For grasp training, the middle phalanges of the middle and ring fingers must move as one. The part that joins them also carries a motion sensor on the back and a force sensor on the gripping side. We need 40 a year.

Datum: axis of the middle joints, midway between the two fingers; x to the tips, y to the thumb; mm.

- Fingers at y ±9; radius 8.45 at the joint, 7.7 at x 26, where the fingertip joints begin.
- Both joints must bend; the palm side stays clear behind x 10.
- Sensor case, pushed on toward −y: slideway 6.4 wide at the mouth, 9.0 at depth 1.8, 12.3 long. A 0.7 catch lies on its fingertip-side flank, 2 to 4.7 from the closed end; a 2.2 × 4.7 key fills the closed end's wrist-side corner.
- Film sensor: head 14 × 0.2, disc 7 × 0.8, tail toward −y.
- An object presses with up to 15 N, and the disc must feel it.

The clasp has to hold two tapering fingers with nothing to adjust, so it is elastic: TPU, printed in one piece, since 40 a year would not pay for a mould.

Both bores have a radius of 7.8 mm. Near the joint that squeezes the finger by about 0.5 mm, and the squeeze fades to nothing toward the front edge, so the grip comes from the rear half.

The back runs from x 3 to 22 and the palm side from 11.5 to 26. This slant keeps rubber out of the fold behind the joint when the fingers close.

On the 3.4 mm deck stands a dovetail 12 mm long and 0.03 mm oversize a flank. A print can stray by 0.2 mm, so the first one must be tried in a case and the flanks corrected. Its catch notch faces the fingertips and its cut corner the wrist, to match the case.

The film and its disc slide into a 1 mm slit open toward the little finger. A 1.4 mm flap closes it, hinged on a root just as thin. A button 12 mm across at its foot and 6 mm at its face stands 1.8 mm proud and brings the grip onto the disc.

CAD program (build123d, mm):

```python
"""Middle clasp."""

from functools import cache
from build123d import *

CASE_PLAY = 0.3
LEAD_IN = 0.4
RAIL_LONG, RAIL_TOP, RAIL_ROOT, RAIL_HIGH, RAIL_NECK, RAIL_AT = 12, 9, 6.4, 1.8, 0.45, 4.5  # rubber dovetail under each module
RAIL_PINCH, BARB_HIGH, BARB_RAMP, BARB_LAND, BARB_AT, BARB_PLAY = 0.03, 0.7, 1.4, 0.6, 5.8, 0.1  # the barb stands on the flank opposite the key
RAIL_KEY, KEY_SIDES = (2.5, 5), {"hand": 1, "proximal": 1, "middle": -1}  # notch in a leading corner: no module goes home turned round or on the other clasp
FINGER = {"index": (33.5, -2, 8.8, (42, 24, 14), 0, 9, 8), "middle": (9, 0, 8.6, (44, 27, 16), 0, 14, 11),
          "ring": (-9, 0, 8.6, (44, 26, 9), 0, 14, 15), "little": (-36, -5.5, 7.8, (34, 17, 11), -30, 32, 9)}
FINGER_TAPER = 0.8
CLASP_WALL, CLASP_GRIP, CLASP_DECK, CLASP_CUSP = 2.5, 0.3, 3.4, 4.5
CLASP_CORE = 3.5  # cores out the ridge between the fingers
MIDDLE_SIDE = (3, 22, 11.5, 26)
MIDDLE_SEAT = (12, -1)
EAR_RADIUS, EAR_GROOVE = 2.6, 0.8
PAD_SKIN, PAD_FLAP, FLAP_ROOT = 1.3, 1.4, 1.4  # rubber over and under each force sensor
PAD_BUTTON, BUTTON_TOP = (12, 1.8), 6  # stands over the load disc, so that what is gripped meets it first
SENSOR_HEAD = 14
SENSOR_THICK = 0.2
DISC_THICK = 0.8
LOW = (Align.CENTER, Align.CENTER, Align.MIN)


def rail_section(pinch=0):
    with BuildSketch(Plane.XZ.offset(-RAIL_AT)) as section:
        flank = [(RAIL_ROOT / 2 + pinch, 0), (RAIL_ROOT / 2 + pinch, RAIL_NECK), (RAIL_TOP / 2 + pinch, RAIL_HIGH)]
        Polygon(*flank, *[(-y, z) for y, z in flank[::-1]], align=None)
    return section.sketch


def key_block(side, play=0):
    """The corner of the dovetail that is left to its module's key."""
    wide, long = RAIL_KEY
    with BuildPart() as part:
        with Locations((side * (RAIL_TOP / 2 + play), RAIL_AT + RAIL_LONG / 2, 0)):
            Box(2 * wide, 2 * long, RAIL_HIGH, align=LOW)
    return part.part


def barb(side, play=0):
    """A ridge up one flank of the slideway, from its foot to its roof. The rubber rides up its long ramp, and its notch clicks in over it."""
    wall, rise = side * RAIL_ROOT / 2, RAIL_HIGH - RAIL_NECK
    crest, root = wall - side * (BARB_HIGH + play), wall + side * CASE_PLAY
    first, last = BARB_AT - play, BARB_AT + BARB_RAMP + BARB_LAND + BARB_HIGH + play
    lean = Vector(side * (RAIL_TOP - RAIL_ROOT) / 2, 0, rise)
    with BuildPart() as part:
        with BuildSketch(Plane.XY.offset(RAIL_NECK)) as plan:
            Polygon(*[(root, first), (root, last), (wall, last), (crest, last - BARB_HIGH), (crest, first + BARB_RAMP), (wall, first)][::side], align=None)
        extrude(amount=-RAIL_NECK)
        extrude(plan.sketch, amount=lean.length, dir=lean)
    return part.part


@cache
def rail(module):
    """The dovetail that a sensor module slides onto from the thumb side, so that its cable pulls it against the stop."""
    with BuildPart() as part:
        extrude(rail_section(RAIL_PINCH), amount=RAIL_LONG / 2, both=True)
        chamfer(part.faces().sort_by(Axis.Y)[-1].edges().sort_by(Axis.Z)[1:], LEAD_IN)
        add(key_block(KEY_SIDES[module]), mode=Mode.SUBTRACT)
        add(barb(-KEY_SIDES[module], BARB_PLAY), mode=Mode.SUBTRACT)
    return part.part


PAIR_HALF = FINGER["middle"][0]
PROXIMAL_BORE = FINGER["middle"][2] - CLASP_GRIP
MIDDLE_BORE = PROXIMAL_BORE - FINGER_TAPER / 2 - 0.1
PAD_SLIT = SENSOR_THICK + DISC_THICK
FLAP_HALF = SENSOR_HEAD / 2 + 1
IN_MIDDLE = Pos(sum(MIDDLE_SIDE[2:]) / 2, 0, -MIDDLE_BORE - PAD_SKIN - SENSOR_THICK)


def sensing_flap(floor):
    """A flap on a thin root, and the slit under it: what the hand grips presses it onto load disc and sensor."""
    with BuildSketch() as flap:
        with Locations((FLAP_ROOT / 2, -floor - PAD_SLIT - PAD_FLAP)):
            Rectangle(2 * FLAP_HALF + FLAP_ROOT, PAD_FLAP + PAD_SLIT + 1, align=(Align.CENTER, Align.MIN))
        fillet(flap.vertices().group_by(Axis.Y)[0], 1)
        with Locations((-1, -floor)):
            Rectangle(2 * FLAP_HALF + 2, 1.1, align=(Align.CENTER, Align.MIN), mode=Mode.SUBTRACT)
    with BuildSketch() as slit:
        with Locations((-1, -floor)):
            Rectangle(2 * FLAP_HALF + 2, PAD_SLIT, align=(Align.CENTER, Align.MAX))
    return flap.sketch, slit.sketch


def pad_button(place):
    with BuildPart() as part:
        with Locations(place * Pos(0, 0, -DISC_THICK - PAD_FLAP) * Rot(180, 0, 0)):
            Cone(PAD_BUTTON[0] / 2, BUTTON_TOP / 2, PAD_BUTTON[1], align=LOW)
    return part.part


def clasp_section(bore):
    """The loop round the middle and ring fingers."""
    half, floor, deck = PAIR_HALF + bore + CLASP_WALL, -bore - PAD_SKIN, bore + CLASP_DECK
    flap, slit = sensing_flap(-floor)
    with BuildSketch() as section:
        Polygon((-half, floor), (half, floor), (half, deck), (-half, deck), align=None)
        fillet(section.vertices().group_by(Axis.Y)[0], bore + 0.5)
        fillet(section.vertices().group_by(Axis.Y)[-1], CLASP_WALL)
        add(flap)
        add(slit, mode=Mode.SUBTRACT)
        with Locations((PAIR_HALF, 0), (-PAIR_HALF, 0)):
            Circle(bore, mode=Mode.SUBTRACT)
        Rectangle(PAIR_HALF, 2 * CLASP_CUSP, mode=Mode.SUBTRACT)
        with Locations((0, (CLASP_CUSP + deck) / 2)):
            Circle(CLASP_CORE / 2, mode=Mode.SUBTRACT)
    return section.sketch


def clasp_side(side, bore):
    """Seen from the side, the palm half is set away from the middle joint so that the finger can close."""
    rear, front, palm_rear, palm_front = side
    with BuildSketch(Plane.XZ) as section:
        Polygon((palm_rear, -2 * bore), (palm_front, -2 * bore), (palm_front, -bore + 1), (front, 2), (front, 2 * bore), (rear, 2 * bore), (rear, 2), (palm_rear, -bore + 1), align=None)
    return section.sketch


@cache
def make_middle_clasp():
    with BuildPart() as part:
        with BuildSketch(Plane.YZ):
            add(clasp_section(MIDDLE_BORE))
            ear = PAIR_HALF + MIDDLE_BORE + CLASP_WALL
            with Locations((ear, MIDDLE_BORE - 2), (-ear, MIDDLE_BORE - 2)):
                Circle(EAR_RADIUS)
            with Locations((ear + EAR_GROOVE, MIDDLE_BORE + 0.5), (-ear - EAR_GROOVE, MIDDLE_BORE + 0.5)):
                Circle(EAR_GROOVE + 0.2, mode=Mode.SUBTRACT)
        extrude(amount=MIDDLE_SIDE[3] + 1)
        extrude(clasp_side(MIDDLE_SIDE, MIDDLE_BORE), amount=4 * PAIR_HALF, both=True, mode=Mode.INTERSECT)
        add(pad_button(IN_MIDDLE))
        with Locations((*MIDDLE_SEAT, MIDDLE_BORE + CLASP_DECK)):
            add(rail("middle"))
    return part.part


result = make_middle_clasp()
```
